- Keeps loose cables off a turning shaft inside a robot, and gives one motor lead a tie point.
- Datum: floor plate, directly under the shaft's axis and the robot's middle; x along the shaft, y rearward.
- Shaft: Ø34.9, axis 65.65 mm above the floor.
- A bearing block begins at x −118; a chain's pins begin at x 33.5. Cover what lies between.
- The floor has M4 threads at x −101 and x −43, y 30.
- The lead, 5 mm thick, crosses at x −104 with its underside 95.15 mm above the floor.
- The guard stands still and carries only cable weight and tie pull.
- It can be slid on before the bearing is fitted.
- 300 a year.

Because it can go on before the bearing, the guard is a closed tube with no seam for a cable to catch in. Its bore is 39 mm, which leaves 2 mm round the shaft, and its wall is 2 mm, enough for cable loads. It runs from x −116 to x 30, 2 mm short of the bearing block and 3.5 mm short of the chain.

Two ribs, each 10 mm wide, hold it from the rear side and end in 3 mm feet at the floor's threads. The screws lie clear of the tube, so a driver reaches them from above.

A small eye on top ends exactly under the lead, and a tie passes through its 5 × 3 mm slot.

Tube, ribs and eye would be several pieces in sheet metal. Sintered from PA12 they are one, and at 300 a year no mould has to be paid for.

The model, in build123d:

```python
"""Shaft guard."""

import math
from build123d import *

CLEAR = {3: 3.4, 4: 4.5, 5: 5.5, 6: 6.6, 8: 9}  # ISO 273 clearance holes
FLOOR_UNDER = 28
CHASSIS_T = 6.35
FLOOR = FLOOR_UNDER + CHASSIS_T
SHAFT_Z = 100
SHAFT_GUARD_D, SHAFT_GUARD_T, TIE_X, TIE_Z, TIE_EYE = 43, 2, 104, 132, (6, 9, 9)
SHAFT_GUARD = (-116, 30, [(-101, 30), (-43, 30)])
EAR_T = 3
EAR = 6
DATA_CABLE = 5


def outline(corners, inset=0.0):
    """A polygon with rounded corners, drawn in by inset."""
    points = [Vector(x, y) for x, y, _ in corners]
    turns = []
    for k, (_, _, radius) in enumerate(corners):
        come = (points[k] - points[k - 1]).normalized()
        go = (points[(k + 1) % len(points)] - points[k]).normalized()
        half = math.atan2(come.cross(go).Z, come.dot(go)) / 2
        inward = Vector(-come.Y - go.Y, come.X + go.X).normalized()
        corner = points[k] + inward * (inset / math.cos(half))
        r = math.copysign(radius, half) - inset if radius else 0
        turns.append((corner - come * r * math.tan(half), corner + inward * r * (1 / math.cos(half) - 1), corner + go * r * math.tan(half)))
    with BuildSketch() as sketch:
        with BuildLine():
            for k, turn in enumerate(turns):
                Line(turns[k - 1][2], turn[0])
                if corners[k][2]:
                    ThreePointArc(*turn)
        make_face()
    return sketch.sketch


def side_view(x):
    """A plane along the robot with y to the right and z up; its normal points to +x."""
    return Plane.YZ.offset(x)


def shaft_guard(start, end, feet):
    height = SHAFT_Z - FLOOR
    with BuildPart() as part:
        for x, y in feet:
            reach = abs(y)
            with BuildSketch(Plane((x, 0, 0), x_dir=(0, y, 0), z_dir=(y, 0, 0))):
                add(outline([(0, 0, 0), (reach + EAR, 0, 0), (reach + EAR, EAR_T, 0), (reach - EAR, EAR_T, 1), (10, height, 0), (0, height, 0)]))
            extrude(amount=5, both=True)
        with Locations(side_view((start + end) / 2).location * Pos(0, height)):
            Cylinder(SHAFT_GUARD_D / 2, end - start)
            Hole(SHAFT_GUARD_D / 2 - SHAFT_GUARD_T)
        with Locations((math.copysign(TIE_X, start), 0, TIE_Z - DATA_CABLE / 2 - TIE_EYE[2] / 2 - FLOOR)):
            Box(*TIE_EYE)
            Box(TIE_EYE[0], 5, 3, mode=Mode.SUBTRACT)
        with Locations(feet):
            Hole(CLEAR[4] / 2)
    return part.part


result = shaft_guard(*SHAFT_GUARD)
```
